The upper rear of a cleaning robot needs a cover that also carries the operator's console and the lid's hinge. It must come off for repairs.

Datum: the hinge axis, on the centre line.
- Hinge blocks stand 11 mm below the axis, 137 mm to each side. Between them turns the lid's barrel, 230 mm long, 17 mm in radius. Two 3.5 mm screws from below hold each block, 8.5 mm behind the axis and 11 mm to either side of the block's middle.
- The lid itself starts 15 mm ahead of the axis, where it reaches 164 mm to each side, and widens to 218 mm at 199 mm ahead.
- Console: middle of its face 117 mm behind and 66 mm below, 56° from level, 52 mm deep. Four screws at ±140 mm, 80 mm below and 20 mm above that middle.
- Body inside: 270 mm to each side at 322 mm below, leaning in by 1.6° upward. M5 threads in its sides 150 mm ahead and 123 mm below; in its rear 322 mm below, at ±104 mm, 75 mm behind. Each screw sits in a flanged cup, 17.7 mm across, that stands on the body.
- A rear-facing camera, 90 x 24 mm, sits 235 mm below.
- Leads pass to a beacon, on a shelf 47 mm ahead and 243 mm to the left, and to a camera pod on each side, 63 mm ahead and 228 mm below.
- People push on the console with 150 N.
- 500 a year.

This is a large, thin shell with flat facets, made 500 times a year. It is vacuum formed from ABS with a 4 mm wall; an injection mould of this size would not pay.

The cover has to slide over the body from behind, and it leaves its tool the same way. The sides open forward by 1°, which sets the gap to the body at about 1.3 mm at the rear, where the body's side begins to curve in, and 4 mm at the front. The tool is tilted by 1.2° so that the flat top has draft as well.

The flat top seats the hinge blocks, and is cut away between them for the lid's barrel and ahead of them for the lid. A sloping face at the rear takes the console on four 4.5 mm holes, with a 20 mm hole for its leads. Below it, a 94 x 28 mm opening takes the camera. Four 18 mm holes at the body's threads take the cups that sink the screw heads. The cups' 26 mm flanges are bonded to the shell and hold it; a bare M5 head would pass through the hole. A 16 mm hole in the left chamfer and a 24 mm hole in each side pass the leads of the beacon and the pods. Edges and openings are routed after forming.

The part in CadQuery (millimetres):

```python
"""Head. x forward, y to the left, z up; the origin is on the floor under the drive axle, and the hinge axis lies at x = -92, z = 1192."""

import math
import cadquery as cq

SIDES = (1, -1)  # left, right


def tan(angle):
    return math.tan(math.radians(angle))


def sin(angle):
    return math.sin(math.radians(angle))


def cos(angle):
    return math.cos(math.radians(angle))


PLATE_Z = 290
COVER_T = 4
BODY_Z = PLATE_Z + COVER_T
SIDE_Y, SIDE_LEAN = 286, 1.6  # half width of the upper body at its foot, and how its sides lean in
HEAD_TOP, HEAD_FOOT = 1181, 828
CONSOLE_SLOPE, CONSOLE_AT = 56, (-209, 0, 1126)
CONSOLE = cq.Plane(CONSOLE_AT, (0, -1, 0), (-sin(CONSOLE_SLOPE), 0, cos(CONSOLE_SLOPE)))
BEZEL_H, TRAY_H = 18, 34
TRAY_BACK = cq.Plane(CONSOLE.toWorldCoords((0, 0, -BEZEL_H - TRAY_H)), (0, -1, 0), CONSOLE.zDir)
BEACON_AT = (-45, 243)
POD_AT = (-12, 955)
POD_LEAD = (POD_AT[0] - 17, 300, POD_AT[1] + 9)
LID_HINGE = (-92, 1192)
BARREL_Y = 115


def side_y(z):
    return SIDE_Y - (z - BODY_Z) * tan(SIDE_LEAN)


HEAD_SCREW_SIDE, HEAD_SCREW_REAR = (58, 1069), (104, 870)
BODY_REAR, BODY_REAR_SWEEP = -191, 23  # the body's rear at its foot, and how far it comes forward at the sides


def head_screws():
    """The four places on the body's skin, with their normals: two at the sides, two at the rear."""
    (x, z), (y, rear_z) = HEAD_SCREW_SIDE, HEAD_SCREW_REAR
    turn = math.degrees(math.atan2(BODY_REAR_SWEEP, SIDE_Y))
    rear_x = BODY_REAR + y * tan(turn) + (rear_z - BODY_Z) * tan(SIDE_LEAN) / cos(turn)
    return [
        *(cq.Plane((x, s * side_y(z), z), normal=(0, s, tan(SIDE_LEAN))) for s in SIDES),
        *(cq.Plane((rear_x, s * y, rear_z), normal=(-cos(turn), s * sin(turn), tan(SIDE_LEAN))) for s in SIDES),
    ]


LID_HEEL = (-77, 164)
HEAD_FRONT, HEAD_DRAFT, HEAD_TILT = 104, 1, 1.2  # its sides have draft, and its tool is tilted so that the flat top has too
HEAD_TRIM = cq.Plane((HEAD_FRONT - 6, 0, HEAD_FOOT - 5), (0, 1, 0), (cos(HEAD_TILT), 0, -sin(HEAD_TILT)))
HEAD_EDGE = [(HEAD_FRONT + 12, 800), (HEAD_FRONT + 12, 1032), (-74, 832), (-120, HEAD_FOOT - 2), (-120, 800)]
HEAD_MOUTH = [(130, 228), (LID_HEEL[0] - 2, LID_HEEL[1] + 3), (LID_HEEL[0] - 2, BARREL_Y + 2), (-113, BARREL_Y + 2)]
NECK = [(-150, 866), (-238, 985)]
CUP_D = 18
TRAY_SCREWS = [(u, v) for u in (-140, 140) for v in (-80, 20)]
KNUCKLE_W = 40
KNUCKLE_SCREWS = [(LID_HINGE[0] - 8.5, s * (BARREL_Y + 2 + KNUCKLE_W / 2) + v) for s in SIDES for v in (-11, 11)]
SOFT = 8  # radius of the outside edges


def head_side(s):
    return cq.Plane((-112, s * (side_y(HEAD_FOOT) + 4.5), HEAD_FOOT), normal=(-tan(HEAD_DRAFT), s, tan(SIDE_LEAN)))


def head_chamfer(s):
    return cq.Plane((-112, s * 268, 1132), normal=(-tan(HEAD_DRAFT), s, 40 / 49))


def head_corner(s):
    return cq.Plane((-118, s * 274, HEAD_FOOT), normal=(-cos(43), s * sin(43), tan(2.3)))


def trimmed(core, planes):
    """The core with all that lies less than SOFT under the given planes of the skin cut off."""
    for plane in planes:
        core = core.cut(cq.Workplane(plane).workplane(offset=-SOFT).rect(2000, 2000).extrude(1000))
    return core


def grown(core, by):
    """The core with every face moved outward, and its outside edges rounded by as much."""
    shells = core.solids().val().shell([], by).Shells()
    outer = max(shells, key=lambda shell: shell.BoundingBox().DiagonalLength)
    return cq.Workplane(obj=cq.Solid.makeSolid(outer))


# cap: its rear is swept and rounded in plan
sweep = math.degrees(math.atan2(24.5, 300))
rear_r = 1100 - SOFT
rear_x = -185 + SOFT / cos(sweep)
arc_x, arc_y = rear_x + rear_r * tan(sweep) * sin(sweep), rear_r * sin(sweep)
cap = (
    cq.Workplane(origin=(0, 0, HEAD_FOOT - 50))
    .moveTo(130 - SOFT, 300)
    .lineTo(rear_x + 24.5, 300)
    .lineTo(arc_x, arc_y)
    .threePointArc((rear_x + rear_r * (1 / cos(sweep) - 1), 0), (arc_x, -arc_y))
    .lineTo(rear_x + 24.5, -300)
    .lineTo(130 - SOFT, -300)
    .close()
    .extrude(HEAD_TOP - SOFT - (HEAD_FOOT - 50))
)
cap = trimmed(
    cap,
    [
        cq.Plane((-185, 0, HEAD_FOOT - 20), normal=(-tan(4), 0, -1)),
        TRAY_BACK,
        *(face(s) for s in SIDES for face in (head_side, head_chamfer, head_corner)),
    ],
)

# neck
(foot_x, foot_z), (back_x, back_z) = NECK
NECK_OUT = (back_z - foot_z, foot_x - back_x)
neck = cq.Workplane(origin=(back_x + SOFT, 0, foot_z)).box(
    foot_x - back_x - 2 * SOFT, 440, 1100 - SOFT - foot_z, centered=(False, True, False)
)
neck = trimmed(
    neck,
    [
        cq.Plane((back_x, 0, back_z), normal=(-NECK_OUT[0], 0, -NECK_OUT[1])),
        *(cq.Plane((-140, s * 198, 1000), normal=(-22, s * 100, 0)) for s in SIDES),
        TRAY_BACK,
    ],
)


def head_form(w=0):
    return grown(cap, SOFT - w).union(grown(neck, SOFT - w))


def rear_eye():
    z = 957
    x = back_x + (back_z - z) * (foot_x - back_x) / (back_z - foot_z)
    return cq.Plane((x, 0, z), (0, -1, 0), (-NECK_OUT[0], 0, -NECK_OUT[1]))


CAMERA_HOLE = cq.Sketch().rect(94, 28).vertices().fillet(4)
BEACON_LEAD_D = 16  # drilled square to the chamfer, under the beacon's shelf

head = head_form().cut(head_form(COVER_T))
head = head.intersect(cq.Workplane(HEAD_TRIM).center(0, 250).rect(800, 500).extrude(-500))

edge = (
    cq.Workplane("XZ", origin=(0, 400, 0))
    .polyline(HEAD_EDGE)
    .close()
    .extrude(800)
    .edges(cq.selectors.NearestToPointSelector((-74, 0, 832)))
    .fillet(40)
)
head = head.cut(edge)

mouth = (
    cq.Workplane(origin=(0, 0, 1160))
    .polyline(HEAD_MOUTH + [(x, -y) for x, y in HEAD_MOUTH[::-1]])
    .close()
    .extrude(40)
    .edges("|Z and (not >X)")
    .fillet(4)
)
head = head.cut(mouth)

head = head.cut(cq.Workplane(rear_eye()).workplane(offset=-6).placeSketch(CAMERA_HOLE).extrude(8))

for place in head_screws():
    head = head.cut(cq.Workplane(place).circle(CUP_D / 2).extrude(14))

tray = cq.Workplane(TRAY_BACK).workplane(offset=1)
head = head.cut(tray.pushPoints([(0, -50)]).circle(20 / 2).extrude(-6))
head = head.cut(tray.pushPoints(TRAY_SCREWS).circle(4.5 / 2).extrude(-6))

head = head.cut(
    cq.Workplane(origin=(0, 0, HEAD_TOP + 1)).pushPoints(KNUCKLE_SCREWS).circle(4.5 / 2).extrude(-6)
)

chamfer = head_chamfer(1)
out, start = chamfer.zDir, chamfer.origin
beacon_z = start.z - (out.x * (BEACON_AT[0] - start.x) + out.y * (BEACON_AT[1] - start.y)) / out.z
head = head.cut(
    cq.Workplane(cq.Plane((*BEACON_AT, beacon_z), normal=out))
    .workplane(offset=1)
    .circle(BEACON_LEAD_D / 2)
    .extrude(-(COVER_T + 2))
)

head = head.cut(cq.Workplane("XZ", origin=POD_LEAD).circle(24 / 2).extrude(600))

result = head
```
